- Upright cylinder of the vessel in which a screw compressor's air drops its oil.
- Two dished heads, 273 mm outside, are welded to its rims at heights 0 and 362. They will be as thick as the shell.
- Angles run anticlockwise from above. Three bosses are welded into the wall, each with at least 5.5 mm of metal round its thread:
  - air inlet, 50 mm outside, height 305: level, entering from the 180° side, 95 mm off the vessel's axis toward 270°, so that the mixture swirls
  - oil filler, 45 mm, radial, at 55° and height 201
  - sight glass, 32 mm, radial, at 95° and height 153
- Three legs, 40 mm wide, are welded outside at 45°, 165° and 285°, over the lowest 70 mm.
- Pressure: 11.5 bar, where the safety valve lifts. Hot oil inside, indoor air outside.
- Quantity: 800 a year.

This is a pressure part with welded joints all over it, so I choose P355 plate, rolled and seam welded. At 800 a year that needs no tooling of its own.

The wall is 4 mm. Away from the openings the hoop stress is 1.15 × 136.5 / 4 = 39 MPa, far below the steel's yield of 355. The heads have the same thickness, so both rims meet edge to edge for a butt weld.

The three openings fit the bosses' outsides. Each boss has a thicker wall than the shell and makes up for the metal that its hole removes.

The inlet meets the wall at a slant: its 50 mm pipe needs an opening about 73 mm long round the outside. I therefore cut the holes after rolling, on five axes, when the wall has its final curve. The outside is painted once the vessel is welded.

The part in OpenSCAD (millimetres):

```openscad
// Vessel shell. Heights count from the floor under the compressor; the shell's lower rim, the brief's height 0, lies at 335.

$fn = 256;
eps = 0.1;

VESSEL_D = 273;
VESSEL_WALL = 4;
VESSEL_R = VESSEL_D / 2;
SHELL_Z0 = 335;
SHELL_Z1 = 697;

// outside diameters of the bosses
INLET_PIPE_D = 50;
FILLER_BOSS_D = 45;
SMALL_BOSS_D = 32;

VESSEL_INLET = [-150, -95, 640];  // tangential
FILLER = [55, 536];  // angle, height
SIGHT = [95, 488];

// A radial bore through the wall at a place of [angle, height].
module shell_bore(place, d) {
    rotate([0, 0, place[0]])
        translate([VESSEL_R - 15, 0, place[1]])
            rotate([0, 90, 0])
                cylinder(d = d, h = 16);
}

difference() {
    translate([0, 0, SHELL_Z0])
        cylinder(r = VESSEL_R, h = SHELL_Z1 - SHELL_Z0);
    translate([0, 0, SHELL_Z0 - eps])
        cylinder(r = VESSEL_R - VESSEL_WALL, h = SHELL_Z1 - SHELL_Z0 + 2 * eps);

    translate(VESSEL_INLET)
        rotate([0, 90, 0])
            cylinder(d = INLET_PIPE_D, h = -VESSEL_INLET[0]);

    shell_bore(FILLER, FILLER_BOSS_D);
    shell_bore(SIGHT, SMALL_BOSS_D);
}
```
